This is the loose fastener of a construction set: 39 in each car, 1,170,000 a year. Of these, 38 join two members face to face, with no gap left between them; the last is the gear shift's detent, and has one end free.

Take the joint face as datum. On each side there is a 7.8 mm hole, moulded to +0.03/-0.055 mm on its diameter, with a 0.3 mm × 45° lead-in at its mouth. Some holes run 10 mm through, others end 7.2 mm deep. Most of the 7.2 mm holes are crossed by a through hole 5 mm from the joint face, which leaves their wall standing on two opposite sides only. Through holes are straight only between 3.6 and 6.4 mm from the joint face, and open by up to 0.06 mm a side beyond that.

It must hold at least 10 N of straight pull and yield to a child's hand below 40 N, over many rebuilds, whichever end goes in first. Dry indoor use.

The force window is narrow for moulded parts, so the peg has to be springy as well as precise. It is a tube 7.92 mm outside, moulded to ±0.03 mm, and 5.4 mm inside, closed by a 1.2 mm web in the middle. From each end a slit about 1.4 mm wide runs to within 1.2 mm of the middle, leaving two legs 5.8 mm long. Over the whole tolerance they take up 0.06 to 0.205 mm of interference. The grip rises in step with it, so the loose end sets the size. A 7.88 mm peg, moulded to +0.055/-0.03 mm, would take up 0.02 to 0.19 mm: an estimated 35 N at the tight end would leave only 35 × 0.02/0.19 = 3.7 N at the loose end, and miss the 10 N by 6.3 N. At the same stiffness the 7.92 mm peg gives an estimated 11 to 38 N, still to be confirmed by pulling pegs of both limits out of both kinds of hole.

Each end reaches 7 mm, which stays inside the 7.2 mm holes and passes the straight part of the through holes. Next to the middle the neck is only 7.8 mm, so it doesn't stretch the hole's mouth. An 8.3 mm bead lies within the two lead-ins, and the members still meet.

Acetal keeps its spring and slides easily. Both ends are alike, so either can go in first. In a crossed hole the slit should face the openings, so that the legs press on the wall; a quarter turn away only their edges do. Four pegs in each car join two crossed holes whose openings lie at right angles to each other, so one end of these always grips by its edges. That grip is still to be measured, and must reach the 10 N too.

The model, in CadQuery:

```python
"""Peg. A tube with a web, slit from both ends; the bead round its middle lies between the two holes' lead-ins."""

import cadquery as cq

PITCH = 10  # hole spacing, and the section of every rod
DRAFT = 0.6
HOLE = 7.8
LEAD_IN = 0.3
GRIP = 0.12  # interference with the hole as drawn, for about 22 N
PEG = HOLE + GRIP  # held to 0.03 either way, so that the loosest peg still grips
PEG_BORE = 5.4
PEG_REACH = 7  # into each of the two pieces
PEG_WEB, PEG_SLIT, PEG_NECK = 1.2, 1.4, 1.2  # each end is slit into two springy legs, and its neck doesn't stretch the hole's mouth


def turned(*outline):
    """A body of revolution about Z from (radius, height) corners."""
    return cq.Workplane("XZ").polyline(outline).close().revolve(360, (0, 0), (0, 1))


r, neck, bore = PEG / 2, HOLE / 2, PEG_BORE / 2
half = turned((0, 0), (neck + LEAD_IN - 0.05, 0), (neck, LEAD_IN - 0.05), (neck, PEG_NECK), (r, PEG_NECK + 0.6), (r, PEG_REACH - LEAD_IN), (r - LEAD_IN, PEG_REACH),
              (bore + 0.07, PEG_REACH), (bore, PEG_WEB / 2), (0, PEG_WEB / 2))
slit = (
    cq.Sketch()
    .trapezoid(PEG_SLIT + 0.2, 2 * (PEG_REACH - PEG_NECK), 90 - DRAFT, angle=180)
    .vertices()
    .fillet(PEG_SLIT / 2 - 0.1)
    .reset()
)
half = half.cut(cq.Workplane("YZ", origin=(0, 0, PEG_REACH)).placeSketch(slit).extrude(PITCH, both=True))

result = half.mirror("XY", union=True)
```
